On the front of a flush light switch, this piece frames the button and clamps the square cover plate, in white, 200,000 times a year. Taking heights from the wall face, the cover plate's front lies at 7 mm, where the plate is bowed 0.2 mm inward and presses back, and has a 43 mm hole; the steel frame's front lies at 1.5 mm, with M3 threads 17.75 mm above and below centre for screws with heads 4.7 mm across and 2 mm high; and the button, 29.9 × 20.8 mm with 4.1 mm corners, stands out to 16 mm and travels 4.5 mm, after which its face should be flush with its surround. Two clips of the insert, 14 mm wide and 4.5 mm high, have their inner faces 17.2 mm left and right of centre, and must not spring inward by 0.8 mm once the front is on.

A pressed button ends at 11.5 mm, so a collar round it rises to that height from a face at 9.5 mm. Its window is 30.5 × 21.5 mm, which leaves at least 0.3 mm round the button.

The disc is 46.4 mm across and overlaps the cover's hole by 1.7 mm all round. A spigot 2 mm deep centres the cover with 0.15 mm of play. Screws that pulled on an unsupported disc would bend it, so two 6.4 mm bosses stand on the steel. The screw heads sit in 5.5 mm recesses, 0.1 mm below the face.

Two tongues reach down behind the clips with less than 0.4 mm of gap, so the clips can't move the 0.8 mm that would free them.

It is moulded in flame-retardant white polycarbonate, with 2° of draft on the outside and 0.6° on the longer faces behind. The window, spigot, bosses and tongues all open along the mould's pull, so it needs no slides.

CAD program (FreeCAD, mm):

```python
"""Centre disc."""

import math

import FreeCAD as App
import Part
from FreeCAD import Vector

DISC_D, DISC_EDGE = 46.4, 1.5
WINDOW_L, WINDOW_W, WINDOW_R = 30.5, 21.5, 4.4
COLLAR, COLLAR_EDGE, COLLAR_BLEND = 1.4, 0.8, 0.3
SCREW_PITCH = 35.5
RECESS_D = 5.5
RECESS_EDGE = 0.25
PLATE_Z = 7
DISC_Z = 9.5
COLLAR_Z = 11.5
SEAT_Z = 7.4
PLATE_HOLE = 43
SPIGOT = 1.5
SPIGOT_H = 2
BOSS_D = 6.4
SCREW_HOLE = 3.2
DRAFT = 0.6
FRONT_DRAFT = 2
LAND = 0.5
PLAY = 0.15
MOUNT_T = 1.52
BASE_L = 37
BASE_WALL = 1.3
CLIP_W = 14
SCREWS = [(0, SCREW_PITCH / 2), (0, -SCREW_PITCH / 2)]

UP, DOWN = Vector(0, 0, 1), Vector(0, 0, -1)


def inset(height, angle):
    return height * math.tan(math.radians(angle))


def rounded_rect(length, width, radius, z):
    x, y = length / 2 - radius, width / 2 - radius
    arcs = [
        Part.makeCircle(radius, Vector(cx, cy, z), UP, start, start + 90)
        for cx, cy, start in ((x, y, 0), (-x, y, 90), (-x, -y, 180), (x, -y, 270))
    ]
    edges = []
    for arc, following in zip(arcs, arcs[1:] + arcs[:1]):
        edges += [arc, Part.makeLine(arc.Vertexes[-1].Point, following.Vertexes[0].Point)]
    return Part.Wire(edges)


def drafted_block(length, width, radius, z1, z2, draft):
    d = inset(abs(z2 - z1), draft)
    return Part.makeLoft(
        [
            rounded_rect(length, width, radius, z1),
            rounded_rect(length - 2 * d, width - 2 * d, radius - d, z2),
        ],
        True,
        True,
    )


def top_edges(shape, z):
    return [e for e in shape.Edges if e.BoundBox.ZMin > z - 0.01]


disc_h = DISC_Z - PLATE_Z
disc = Part.makeCone(
    DISC_D / 2, DISC_D / 2 - inset(disc_h, FRONT_DRAFT), disc_h, Vector(0, 0, PLATE_Z)
)
disc = disc.makeFillet(DISC_EDGE, top_edges(disc, DISC_Z))

# Collar, blended into the face
collar = drafted_block(
    WINDOW_L + 2 * COLLAR, WINDOW_W + 2 * COLLAR, WINDOW_R + COLLAR, DISC_Z, COLLAR_Z, FRONT_DRAFT
)
disc = disc.fuse(collar)
disc = disc.makeFillet(COLLAR_EDGE, top_edges(disc, COLLAR_Z))
foot_x, foot_y = WINDOW_L / 2 + COLLAR + 0.1, WINDOW_W / 2 + COLLAR + 0.1
foot = App.BoundBox(-foot_x, -foot_y, DISC_Z - 0.1, foot_x, foot_y, DISC_Z + 0.1)
disc = disc.makeFillet(COLLAR_BLEND, [e for e in disc.Edges if foot.isInside(e.BoundBox)])

# Spigot in the cover plate's hole; the bosses stand on the steel, so the screws don't bend the disc
spigot_z = PLATE_Z - SPIGOT_H
pocket = Part.makeCylinder(PLATE_HOLE / 2 - SPIGOT, SPIGOT_H, Vector(0, 0, spigot_z))
pocket = pocket.rotated(Vector(), UP, 90)
for angle in (90, 270):
    lobe = Part.makeCylinder(
        RECESS_D / 2 + SPIGOT, SPIGOT_H, Vector(SCREW_PITCH / 2, 0, spigot_z)
    )
    pocket = pocket.cut(lobe.rotated(Vector(), UP, angle))
corners = [
    e
    for e in pocket.Edges
    if e.BoundBox.ZLength > SPIGOT_H / 2 and abs(e.CenterOfMass.y) > SCREW_PITCH / 2 + 1
]
pocket = pocket.makeFillet(SPIGOT, corners)
spigot = Part.makeCylinder(PLATE_HOLE / 2 - PLAY, SPIGOT_H, Vector(0, 0, spigot_z)).cut(pocket)
boss_h = spigot_z - MOUNT_T
bosses = [
    Part.makeCone(
        BOSS_D / 2, BOSS_D / 2 - inset(boss_h, DRAFT), boss_h, Vector(x, y, spigot_z), DOWN
    )
    for x, y in SCREWS
]

# Two tongues reach in behind the base's clips and lock them
tongue_h = PLATE_Z - LAND
tongue_x, tongue_y = SPIGOT / 2, CLIP_W / 4
d = inset(tongue_h, DRAFT)
tongue = Part.makeWedge(
    -tongue_x, 0, -tongue_y, -tongue_y + d, -tongue_x + d,
    tongue_x, tongue_h, tongue_y, tongue_y - d, tongue_x - d,
).rotated(Vector(), Vector(1, 0, 0), -90)
tongue_pitch = BASE_L - 2 * (BASE_WALL + PLAY) - SPIGOT
tongues = [
    tongue.translated(Vector(x, 0, PLATE_Z)) for x in (-tongue_pitch / 2, tongue_pitch / 2)
]
disc = disc.multiFuse([spigot] + bosses + tongues)

window = drafted_block(WINDOW_L, WINDOW_W, WINDOW_R, COLLAR_Z, PLATE_Z, -DRAFT)
disc = disc.cut(window)
for x, y in SCREWS:
    disc = disc.cut(Part.makeCylinder(RECESS_D / 2, DISC_Z - SEAT_Z, Vector(x, y, SEAT_Z)))
recess_edges = [
    e
    for e in disc.Edges
    if isinstance(e.Curve, Part.Circle) and abs(e.Curve.Radius - RECESS_D / 2) < 0.001
]
disc = disc.makeFillet(RECESS_EDGE, recess_edges)
for x, y in SCREWS:
    screw_hole = Part.makeCone(
        SCREW_HOLE / 2, SCREW_HOLE / 2 + inset(SEAT_Z, DRAFT), SEAT_Z, Vector(x, y, SEAT_Z), DOWN
    )
    disc = disc.cut(screw_hole)

result = disc
Part.show(result)
```
